One rotating part must move six gripping fingers outward together. Datum: its axis, seen from the drive side, angles counter-clockwise.

- Fingers at 30° and every 60° on. Each carries a 19 mm roller that moves radially from 235 mm (shut) to 295 mm (open).
- The part turns 27° clockwise from shut to open, driven by two cylinders through M10 screws and posts. When shut, the posts stand at radius 300 mm, 73.5° and radius 255 mm, 189° on one gripper; on the other, at radius 255 mm, 189° and 9°. One part must suit both.
- It runs between four flanged rollers, 32 mm diameter, groove 13 mm wide, centres at radius 331.25 mm.
- Torque up to 153 N m. A brake pad with a rubber lining presses 1,000 N radially on the rim, and must hold that torque.
- Keep the central 400 mm open.
- Talc dust. Four a year.

Six radial motions from one rotation suggest a flat ring with six slanted slots. The four rollers set the rim at 630 mm diameter, with 0.25 mm of play, and their 13 mm groove takes a 12 mm plate. The bore is 420 mm.

Each slot is a straight line from radius 235 to 295 mm across 27°. A straight slot is simple to mill, and it pushes hardest near shut. Its width of 19.3 mm lets a 19 mm roller turn against one wall. About 15 mm of metal remains inside the slots and 10 mm outside them.

Rollers and brake work directly on the edges, so I choose C45, blackened. Blackening leaves oil, and the rim must not keep it: to hold 153 N m at a radius of 315 mm the brake needs a friction of 0.49, and an oiled rim gives about 0.2, or 63 N m. Clean and dry, it gives about 0.6 on the pad's rubber, or 189 N m, which is enough. The rim is therefore degreased before assembly, and in use it is wiped free of talc, which is slippery too. The blank is laser-cut with stock; rim and slots are then milled in one set-up, so that all fingers share the rim's centre. The rollers' groove leaves 1 mm for bow and excess thickness together, and rolled plate can exceed that. So the plate may measure 12.3 mm at most, and the blank is pressed flat within 0.5 mm before milling. Six 9 mm holes clamp it to the machine table.

Three M10 threads for the posts cover both grippers, so one part serves both.

The model, in build123d:

```python
"""Cam ring."""

from collections import namedtuple
from math import atan2, cos, degrees, radians, sin, sqrt
from build123d import *

FINGER_ANGLES = range(30, 360, 60)
RING_D = 630  # the brake's rim: degreased before assembly, and kept free of talc
RING_BORE = 420
RING_T = 12  # 12.3 at most, and pressed flat within 0.5 before milling: the rollers' groove is 13
CAM_SHUT, CAM_OPEN, CAM_R, CAM_TURN, CAM_SLOT_W = 235, 295, 278, 27, 19.3  # follower's radius: shut, open and as drawn
RING_CLAMP_R, RING_CLAMP_ANGLE, RING_CLAMP_D = 285, 58, 9  # holes that hold the ring on the mill's table
Grip = namedtuple("Grip", "pivot radius shut")  # a cylinder's pivot; radius and angle of its post with the fingers shut
REAR_GRIP, LEFT_GRIP, RIGHT_GRIP = Grip((-192, 255), 300, 73.5), Grip((-290, -316), 255, 189), Grip((290, 316), 255, 9)


def polar(radius, angle, z=0):
    return Vector(radius * cos(radians(angle)), radius * sin(radians(angle)), z)


def cam_turn(radius):
    """How far the ring has turned from shut when the followers stand at that radius."""
    start = polar(CAM_SHUT, 0)
    along = (polar(CAM_OPEN, CAM_TURN) - start).normalized()
    point = start + along * (sqrt(start.dot(along) ** 2 + radius ** 2 - CAM_SHUT ** 2) - start.dot(along))
    return degrees(atan2(point.Y, point.X))


RING_TURNED = cam_turn(CAM_R)
CAM_SLOT = (polar(CAM_SHUT, -RING_TURNED), polar(CAM_OPEN, CAM_TURN - RING_TURNED))


def grip_post(grip, turned=RING_TURNED):
    return polar(grip.radius, grip.shut - turned)


POST_HOLES = [grip_post(grip) for grip in (REAR_GRIP, LEFT_GRIP, RIGHT_GRIP)]
RING_CLAMP_HOLES = [polar(RING_CLAMP_R, RING_CLAMP_ANGLE + 60 * k) for k in range(6)]

start, end = CAM_SLOT
with BuildPart() as ring:
    with BuildSketch():
        Circle(RING_D / 2)
        Circle(RING_BORE / 2, mode=Mode.SUBTRACT)
        with PolarLocations(0, len(FINGER_ANGLES), FINGER_ANGLES[0]):
            SlotCenterPoint((start + end) / 2, end, CAM_SLOT_W, mode=Mode.SUBTRACT)
    extrude(amount=RING_T)
    with Locations(*POST_HOLES):
        Hole(10 / 2)
    with Locations(*RING_CLAMP_HOLES):
        Hole(RING_CLAMP_D / 2)

result = ring.part
```
